Behind the motor of a robot joint, one piece must carry the rotor's rear bearing, a sensor wheel's bearing and the drive board. z runs toward the motor from the rear cover's nearer screw seat.

- Housing: 52.5 mm bore, shoulder at z 13.2; four M2 radial screws at z 11, every 90° from 0°. A 2 mm pin at radius 25.2, 60°, stands back to z 9.8.
- Rotor bearing: 9 x 4 mm, z 12 to 16, 10 N toward the rear. A 6 mm hub passes through behind it.
- Wheel bearing: 7 x 3 mm at x 11.8, z 8.8 to 11.8, fitted from the rear.
- Board: underside at z 4.2; M2 screws at radius 23, at 40, 140, 220 and 320°.
- Cover: M2 screws at x +24.5 (z 0) and x -24.5 (z 1.5).
- Motor leads: a 20.8 x 1.6 mm plug passes at y -17.8, in a rubber sleeve.
- Winding: from z 10, radii 17.1 to 22.3.
- Sensor gears: z 5.8 to 7.6, 10 mm across on the axis and 15.2 mm at x 11.8.
- Rotor: from z 12.7, with a 22.6 mm hollow that ends at z 18.5.

1,000 yearly.

Loads are small here; position is what counts. The piece is turned from 6061, with the spigot and the rotor bearing's seat cut in one chucking so that they share an axis. The spigot is 52.47 mm, 0.03 mm under its bore.

A 1.5 mm web at z 7.9 to 9.4 joins everything and stays 0.6 mm from the winding. The rotor bearing sits in a 12 mm boss that reaches into the motor, with a 6.8 mm hole behind it for the hub. The wheel's bearing has a 9 mm boss, tied to the first by a rib, and a seat 0.02 mm large for bonding.

The rim is about 3 mm thick at the radial screws, one and a half diameters of M2 thread. Posts and bosses for cover and board grow out of the rim, and the rest is pocketed away.

A 24 x 4 mm slot takes sleeve and plug. A notch over the housing's pin sets the angle, so the slot comes to lie over the leads.

CAD program (CadQuery, mm):

```python
"""Bracket. z = 0 is the top of its taller cover post, as in the brief.

Stations (names ending in _AT, POST_TOPS and BRACKET_END) count from the module's rear face, 6 mm further back.
"""

from math import cos, radians, sin, tan
import cadquery as cq

BARREL_D = 56
LEAD_IN = 0.3
EDGE = 0.2
RADIAL_SCREWS = 4
RADIAL_AT = 17
M2 = 2
PITCH = {M2: 0.4}
DRILL_POINT = 140
COVER_SCREW_R = 24.5
BOARD_T = 1.6
BOARD_AT = 8.6
BOARD_SCREW_R = 23
BOARD_SCREW_ANGLES = (40, 140, 220, 320)
LEAD_Y = -17.8
BRACKET_D, BRACKET_PLAY = 52.5, 0.03  # H6/g5, finely turned, since the bracket carries a rotor bearing
POST_AT, TALL_POST_AT, POST_R = 7.5, 6, 2.6  # unequal posts: the cover shuts one way round only
BRACKET_RIM_AT = 19.2  # on a shoulder of the housing, 0.3 short of the stator core
SEAT_AT = BOARD_AT + BOARD_T
WEB_AT, WEB_T = 13.9, 1.5
BRACKET_POCKET_D, BRACKET_RIM_ID, BOARD_BOSS_R, BRACKET_BLEND = 48, 46.5, 2.4, 2.2
BRACKET_BOSS_D, BRACKET_HOLE_D = 12, 6.8
WHEEL_BOSS_D, WHEEL_BOSS_AT, WHEEL_LIP_D = 9, 18.3, 5.5
SLOT_W, SLOT_H = 24, 4  # the motor's plug passes through the sleeve in it
POST_THREAD_AT, BOARD_THREAD = 12.8, 4
KEY_SLOT_W = 2.5
STATOR_KEY_R, STATOR_KEY_ANGLE, STATOR_KEY_DEPTH = 25.2, 60, 2.6  # the housing's pin, which also keys the stator: it reaches 2.6 past the shoulder
REAR_BEARING, REAR_BEARING_AT = (4, 9, 4, 5.6), 18  # 684 ZZ, against the shoulder of an H7 seat: bore, outside, width, inner ring
SMALL_BEARING = (3, 7, 3, 4.3)  # 683 ZZ
SMALL_BOND = 0.02
SMALL_SEAT_D = SMALL_BEARING[1] + SMALL_BOND
ENCODER_MODULE = 0.4
PINION_TEETH = 23
WHEEL_TEETH = 36
ENCODER_CENTRES = ENCODER_MODULE * (PINION_TEETH + WHEEL_TEETH) / 2
WHEEL_BEARING_AT = 14.8
KEY_L = 6


def polar(radius, angle):
    return radius * cos(radians(angle)), radius * sin(radians(angle))


def tapped_hole(d, depth):
    """A blind thread along Z from 0, with the tap drill's run-on and point."""
    core, drilled = d - PITCH[d], depth + 2 * PITCH[d]
    point = core / 2 / tan(radians(DRILL_POINT / 2))
    return (
        cq.Workplane("XZ")
        .polyline([(0, 0), (d / 2, 0), (d / 2, depth), (core / 2, depth), (core / 2, drilled), (0, drilled + point)])
        .close()
        .revolve(360, (0, 0), (0, 1))
    )


def lobed_pocket(d, lobes, blend, depth):
    """A round pocket into which the lobes (radius from the axis, angle, own radius) stand from the wall."""
    pocket = cq.Workplane("XY").circle(d / 2).extrude(depth)
    for distance, angle, radius in lobes:
        pocket = pocket.cut(cq.Workplane("XY").polarArray(distance, angle, 360, 1).circle(radius).extrude(depth))
    return pocket.edges("|Z").fillet(blend)


STATOR_KEY_AT = BRACKET_RIM_AT + STATOR_KEY_DEPTH - KEY_L
KEY_SLOT_AT = STATOR_KEY_AT - EDGE
POST_TOPS = (TALL_POST_AT, POST_AT)
BRACKET_END = REAR_BEARING_AT + REAR_BEARING[2]


def bracket_pocket():
    lobes = [(COVER_SCREW_R, angle, POST_R) for angle in (0, 180)] + [(BOARD_SCREW_R, angle, BOARD_BOSS_R) for angle in BOARD_SCREW_ANGLES]
    return lobed_pocket(BRACKET_POCKET_D, lobes, BRACKET_BLEND, WEB_AT - TALL_POST_AT)


def bracket_posts():
    return (
        cq.Workplane("XY")
        .polarArray(COVER_SCREW_R + POST_R, 0, 360, 2)
        .slot2D(4 * POST_R, 2 * POST_R)
        .extrude(SEAT_AT - TALL_POST_AT)
    )


def bracket_island():
    """The bosses of the rotor's and the encoder wheel's bearings, joined by a rib."""
    base, height = WEB_AT + WEB_T - TALL_POST_AT, WHEEL_BOSS_AT - WEB_AT - WEB_T
    rib = (
        cq.Workplane("XY", origin=(ENCODER_CENTRES / 2, 0, base))
        .slot2D(ENCODER_CENTRES + WHEEL_BOSS_D, WHEEL_BOSS_D)
        .extrude(height)
    )
    return (
        cq.Workplane("XY", origin=(0, 0, base))
        .circle(BRACKET_BOSS_D / 2)
        .extrude(height)
        .union(rib)
        .edges("|Z")
        .filter(lambda e: 0 < e.Center().x < BRACKET_BOSS_D / 2)
        .fillet(2 * BRACKET_BLEND)
    )


def key_slot():
    """It slides over the stator's key, so that the sleeve comes to lie over the leads."""
    return (
        cq.Workplane("XY", origin=(0, 0, KEY_SLOT_AT - TALL_POST_AT))
        .polarArray(STATOR_KEY_R + KEY_SLOT_W / 2 + EDGE, STATOR_KEY_ANGLE, 360, 1)
        .slot2D(2 * KEY_SLOT_W, KEY_SLOT_W)
        .extrude(KEY_L)
    )


post_threads, board_thread = [tapped_hole(M2, POST_THREAD_AT - top) for top in POST_TOPS], tapped_hole(M2, BOARD_THREAD)

# Turned piece
bracket = (
    cq.Workplane("XY")
    .circle((BRACKET_D - BRACKET_PLAY) / 2)
    .extrude(BRACKET_RIM_AT - TALL_POST_AT)
    .edges("%CIRCLE")
    .chamfer(LEAD_IN)
    .faces(">Z")
    .workplane()
    .circle(BRACKET_BOSS_D / 2)
    .extrude(BRACKET_END - BRACKET_RIM_AT)
    .faces(">Z")
    .edges()
    .chamfer(EDGE)
    .faces(">Z")
    .workplane()
    .cboreHole(BRACKET_HOLE_D, REAR_BEARING[1], REAR_BEARING[2])
    .faces(">Z")
    .edges(cq.selectors.RadiusNthSelector(0))
    .chamfer(LEAD_IN)
)

# Cover posts and the pocket behind the web
around_posts = cq.Workplane("XY").circle(BARREL_D / 2).extrude(SEAT_AT - TALL_POST_AT).cut(bracket_posts())
short_post = cq.Workplane("XY", origin=(-COVER_SCREW_R, 0, 0)).circle(2 * POST_R).extrude(POST_AT - TALL_POST_AT)
bracket = bracket.cut(around_posts).cut(short_post).cut(bracket_pocket())

# Rim side, around the bearing bosses
above_wheel_boss = (
    cq.Workplane("XY", origin=(0, 0, WHEEL_BOSS_AT - TALL_POST_AT))
    .circle(BRACKET_RIM_ID / 2)
    .circle(BRACKET_BOSS_D / 2)
    .extrude(BRACKET_RIM_AT - WHEEL_BOSS_AT)
)
around_island = (
    cq.Workplane("XY", origin=(0, 0, WEB_AT + WEB_T - TALL_POST_AT))
    .circle(BRACKET_RIM_ID / 2)
    .extrude(WHEEL_BOSS_AT - WEB_AT - WEB_T)
    .cut(bracket_island())
)
lead_slot = cq.Workplane("XY", origin=(0, LEAD_Y, WEB_AT - TALL_POST_AT)).slot2D(SLOT_W, SLOT_H).extrude(WEB_T)
bracket = bracket.cut(above_wheel_boss).cut(around_island).cut(lead_slot)

# Seat of the encoder wheel's bearing
wheel_seat = cq.Workplane(cq.Plane(origin=(ENCODER_CENTRES, 0, WEB_AT - TALL_POST_AT), xDir=(1, 0, 0), normal=(0, 0, -1)))
bracket = (
    bracket.copyWorkplane(wheel_seat)
    .cboreHole(WHEEL_LIP_D, SMALL_SEAT_D, WHEEL_BEARING_AT + SMALL_BEARING[2] - WEB_AT)
    .copyWorkplane(wheel_seat)
    .cskHole(WHEEL_LIP_D, SMALL_SEAT_D + 2 * LEAD_IN, 90, WEB_T)
)

bracket = bracket.cut(key_slot())

# Threads
for x, top, thread in zip((COVER_SCREW_R, -COVER_SCREW_R), POST_TOPS, post_threads):
    bracket = bracket.cut(thread.translate((x, 0, top - TALL_POST_AT)))
for angle in BOARD_SCREW_ANGLES:
    bracket = bracket.cut(board_thread.translate((*polar(BOARD_SCREW_R, angle), SEAT_AT - TALL_POST_AT)))
radial_hole = (
    cq.Workplane("YZ", origin=(BRACKET_D / 2, 0, RADIAL_AT - TALL_POST_AT))
    .circle(M2 / 2)
    .extrude(-((BRACKET_D - BRACKET_RIM_ID) / 2 + 1))
)
for i in range(RADIAL_SCREWS):
    bracket = bracket.cut(radial_hole.rotate((0, 0, 0), (0, 0, 1), i * 360 / RADIAL_SCREWS))

result = bracket
```
